Chassis for battery and main board inside a talking toy; 150,000 a year. Datum in mm: centre of the underside of the chassis's plate, x across, y backwards, z up.

- Above: board 58 x 36, underside at z 7, 2 mm screws at x ±25.5, y ±14.5.
- Below: pouch cell 51.5 x 34 x 5 on a 1 mm adhesive pad. Its leads leave at the right-hand end and rise to the board at x 31, y 7 to 9.
- Sides: slots in the housing, 71.2 wide over both and 2.2 high from z −0.1, between y −12.2 and 6.2. They hold from x 32.5 outwards and break off from y −5 to −1, where the housing's front and rear halves part.
- Two screw bosses of the housing face backwards at x ±32.6, z 7.5, y −4.5.
- In a fall, cell and board push with about 55 N, in any direction.
- It slides in from behind and must come out for repair.

A 2 mm plate with a wing on each side does most of the work. The wings reach x ±35.4 and are 18 long, so they end ahead of the rising leads. In a fall each takes about 27 N, 5 mm out from the plate's edge. That is 138 N·mm on a section modulus of 12 mm³, or 11.5 MPa, easy for ABS.

Under the plate, walls 4 high make a bay of 54 x 35.2, with a gap at the right-hand end for the leads. The bay leaves the soft cell free space all round. On top, four bosses 4.4 across lift the board to z 7, with rounded roots.

Two upright lugs meet the housing's bosses, and their screws stop the chassis from sliding out. The lugs are slotted from above instead of drilled, so the injection mould opens straight, without slides.

CAD program (CadQuery, mm):

```python
"""Carrier. z = 0 is the underside of the plate: the cell lies below it, the main board above.

LUG_X, LUG_Y, LUG_Z and MAIN_Z are measured from the toy's own origin; there, this part's origin lies at (0, CARRIER_Y, CARRIER_Z).
"""

import math
import cadquery as cq

DRAFT, PIN_DRAFT, LEAD_IN = 1, 0.6, 0.3
RIB = 1.2
CLEAR_D = 2.4
PILOT_D = 1.5
BOSS_D = 4.4
RAIL_DEEP = 9
LUG_X, LUG_Z, LUG_Y, LUG = 32.6, 38.5, -1.5, (5.6, 2, 8.5)  # LUG_Y: the face of the boss; wide, thick and high
LUG_SCREWS = [(-LUG_X, LUG_Z), (LUG_X, LUG_Z)]
CARRIER, CARRIER_Y, CARRIER_Z, WING_X = (58, 38, 2), 3, 31, 35.4
BAY = (54, 35.2)
BAY_H = 4
LEAD_GAP = 6
MAIN_Z = 38
MAIN_HOLES = [(x, y) for x in (-25.5, 25.5) for y in (-14.5, 14.5)]
SOCKETS = {"loom": (12, (25.8, -3.6, -90)), "cell": (3, (25.8, 8, -90)), "touch": (5, (11.5, -14.5, 0)), "coil": (2, (-25.8, 8.5, -90)), "microphones": (4, (-25.8, 1, -90))}

top = MAIN_Z - CARRIER_Z
wings = (
    cq.Workplane("XY")
    .center(0, -CARRIER_Y)
    .rect(2 * WING_X, 2 * RAIL_DEEP)
    .extrude(CARRIER[2])
    .edges("|Z")
    .fillet(1)
)
carrier = cq.Workplane("XY").rect(*CARRIER[:2]).extrude(CARRIER[2]).edges("|Z").fillet(3).union(wings)

rim = cq.Sketch().rect(BAY[0] + 2 * RIB + 0.2, BAY[1] + 2 * RIB + 0.2).vertices().fillet(2.5)
carrier = carrier.union(cq.Workplane("XY").placeSketch(rim).extrude(-BAY_H, taper=DRAFT))
bay = (
    cq.Sketch()
    .rect(BAY[0] + 0.15, BAY[1] + 0.15)
    .vertices()
    .fillet(1)
    .reset()
    .push([(BAY[0] / 2, SOCKETS["cell"][1][1])])
    .rect(LEAD_GAP, LEAD_GAP)  # way out for the cell's leads
    .reset()
    .clean()
)
carrier = carrier.cut(cq.Workplane("XY", origin=(0, 0, -BAY_H)).placeSketch(bay).extrude(BAY_H, taper=DRAFT))

boss = cq.Solid.makeCone(BOSS_D / 2 + 0.1, BOSS_D / 2, top - CARRIER[2], pnt=cq.Vector(0, 0, CARRIER[2]))
bosses = cq.Workplane("XY").pushPoints(MAIN_HOLES).eachpoint(lambda loc: boss.moved(loc), True)
carrier = (
    carrier.union(bosses)
    .copyWorkplane(cq.Workplane("XY", origin=(0, 0, top)))
    .pushPoints(MAIN_HOLES)
    .cskHole(PILOT_D + 0.1, PILOT_D + 0.1 + 2 * LEAD_IN, 90, depth=top - 1)
)
carrier = (
    carrier.edges("%CIRCLE")
    .filter(lambda e: e.IsClosed() and abs(e.Center().z - CARRIER[2]) < 0.1)
    .fillet(0.5)  # roots of the bosses
)

lean = (LUG_Z - CARRIER_Z - CARRIER[2]) * math.tan(math.radians(PIN_DRAFT))
lug_y = LUG_Y + LUG[1] / 2 - CARRIER_Y
lugs = (
    cq.Workplane("XY", origin=(0, 0, CARRIER[2]))
    .pushPoints([(x, lug_y) for x, _ in LUG_SCREWS])
    .rect(LUG[0], LUG[1] + 2 * lean)
    .extrude(LUG[2], taper=PIN_DRAFT)
)
carrier = carrier.union(lugs)

# the lugs are slotted from above, so the mould needs no slide
slot_top = CLEAR_D / 2
slot_foot = slot_top - LUG[2] * math.tan(math.radians(DRAFT))
for x, z in LUG_SCREWS:
    plane = cq.Workplane("XZ", origin=(x, lug_y, z - CARRIER_Z))
    hole = plane.circle(CLEAR_D / 2).extrude(LUG[1], both=True)
    slot = (
        plane.polyline([(-slot_foot, 0), (slot_foot, 0), (slot_top, LUG[2]), (-slot_top, LUG[2])])
        .close()
        .extrude(LUG[1], both=True)
    )
    carrier = carrier.cut(hole).cut(slot)

result = carrier
```
